This piece carries a robot arm's shoulder gear and motor on the base. Datum: the base's top and the vertical joint axis, x forward.

- Base: 86 H7 bore, 12 deep; twelve M5 threads on 96, first at 15°; 4 mm dowel at x −48.
- Gear, from above: fixed ring 60 h7, resting at +2; sixteen M3 threads on 54, first at 11.25°. It has its own face seal.
- Motor carrier, from below: face at −7, spigot 42.98 h6 by 6, O-ring of 1 mm cord in the corner, four M4 screws at (±9, ±34).
- A 4 mm pin at x +48 sets the joint's angle; its radius may vary by 1.

The gear's outer ring turns above +12, and stop pads sweep outside radius 55. Peak torque is 44 N m, tilting moment 180 N m. Gear seat and base face: parallel within ±0.02. Grease must stay in. We need 600 a year.

Everything here shares one axis, so the piece is turned from 6061-T6. The 60 H6 gear seat and the 43 H6 motor bore are cut in one chucking; holes follow on the mill, then anodising with the fits masked.

The floor between gear and motor runs from +2 to −7, 9 mm. M3 heads sink 3.2 into it, which leaves 5.8 under them. The M4 threads lie at radius 35, outside the gear's seat, where the metal is 17 thick.

The rim is 108 across and 10 high. That clears the pads by 1 and the turning ring by 2. The tilting moment pulls the worst of the twelve M5 screws with 4 × 180 / (12 × 0.096) = 625 N, which is little for an M5. A spigot of 85.96, 7 long, centres the piece in the base, and the dowel fixes its angle.

A 1.4 chamfer at the motor bore squeezes the O-ring. The index slot is 4 wide and 6 long along the radius, so it sets the angle only.

CAD program (CadQuery, mm):

```python
"""Shoulder flange."""

import cadquery as cq

PITCH = {3: 0.5, 4: 0.7, 5: 0.8, 8: 1.25}
CLEAR = {3: 3.4, 4: 4.5, 5: 5.5, 8: 9}
SINK = {3: (6, 3.2), 4: (8, 4.4), 8: (14, 8.4)}  # counterbore: across, deep
LEAD_IN = 0.5
SLIP = 0.04
DOWEL = (4, 12)
INDEX_D = 4
INDEX_SLOT = 2  # the index pin's lower hole is a slot so much longer, which points at the joint's axis
BASE_H = 129
SPLINE_D = 60
GEAR_INNER_PCD = 54
GEAR_INNER_N = 16
GEAR_FLOOR = 9
GEAR_WAY_D = 43  # the wave generator comes out through it, on its motor
SEAL_CHAMFER = 1.4  # squeezes a cord of 1 into the corner of a spigot by 18%
MOTOR_FLANGE_THREAD = 10
MOTOR_FLANGE_SCREW_AT = (9, 34)  # beside the motor, where a long key reaches them
FLANGE_D, FLANGE_T, FLANGE_PCD, FLANGE_N = 108, 10, 96, 12
FLANGE_SPIGOT_D, FLANGE_POCKET = 86, 8
SHOULDER_Z = BASE_H + FLANGE_T - FLANGE_POCKET  # face of the circular spline
FLANGE_SPIGOT_L = GEAR_FLOOR + BASE_H - SHOULDER_Z


def tapped(body, face, points, size, depth):
    """A blind thread, and the tap drill's hole beyond it."""
    for diameter, deep in ((size, depth), (size - PITCH[size], depth + 2 * PITCH[size])):
        body = body.faces(face).workplane(origin=(0, 0, 0)).pushPoints(points).hole(diameter, deep)
    return body


SHOULDER_INDEX, FLANGE_DOWEL = (FLANGE_PCD / 2, 0), (-FLANGE_PCD / 2, 0)
MOTOR_FLANGE_SCREWS = [(u * MOTOR_FLANGE_SCREW_AT[0], v * MOTOR_FLANGE_SCREW_AT[1]) for u in (-1, 1) for v in (-1, 1)]
SHOULDER_FLANGE = [(GEAR_WAY_D / 2, -FLANGE_SPIGOT_L), ((FLANGE_SPIGOT_D - SLIP) / 2, -FLANGE_SPIGOT_L),
                   ((FLANGE_SPIGOT_D - SLIP) / 2, 0), (FLANGE_D / 2, 0), (FLANGE_D / 2, FLANGE_T), (SPLINE_D / 2, FLANGE_T),
                   (SPLINE_D / 2, FLANGE_T - FLANGE_POCKET), (GEAR_WAY_D / 2, FLANGE_T - FLANGE_POCKET)]
INNER, OUTER = cq.selectors.RadiusNthSelector(0), cq.selectors.RadiusNthSelector(-1)

flange = (
    cq.Workplane("XZ")
    .polyline(SHOULDER_FLANGE)
    .close()
    .revolve(360, (0, 0, 0), (0, 1, 0))
    .faces("<Z").edges(INNER).chamfer(SEAL_CHAMFER)
    .faces("<Z").edges(OUTER).chamfer(LEAD_IN)
    .faces(">Z").edges(OUTER).chamfer(1)
    .faces(">Z").edges(INNER).chamfer(LEAD_IN)
)

# On the face toward the motor: sunk holes for the circular spline, and threads for the motor flange.
flange = (
    flange.faces("<Z").workplane(origin=(0, 0, 0))
    .polarArray(GEAR_INNER_PCD / 2, 180 / GEAR_INNER_N, 360, GEAR_INNER_N)
    .cboreHole(CLEAR[3], *SINK[3])
)
flange = tapped(flange, "<Z", MOTOR_FLANGE_SCREWS, 4, MOTOR_FLANGE_THREAD)

flange = (
    flange.faces(">Z").workplane(origin=(0, 0, 0))
    .polarArray(FLANGE_PCD / 2, 180 / FLANGE_N, 360, FLANGE_N)
    .hole(CLEAR[5])
    .faces(">Z").workplane(origin=(0, 0, 0))
    .pushPoints([SHOULDER_INDEX])
    .slot2D(INDEX_SLOT + INDEX_D, INDEX_D)
    .cutThruAll()
    .faces(">Z").workplane(origin=(0, 0, 0))
    .pushPoints([FLANGE_DOWEL])
    .hole(DOWEL[0])
)

result = flange
```
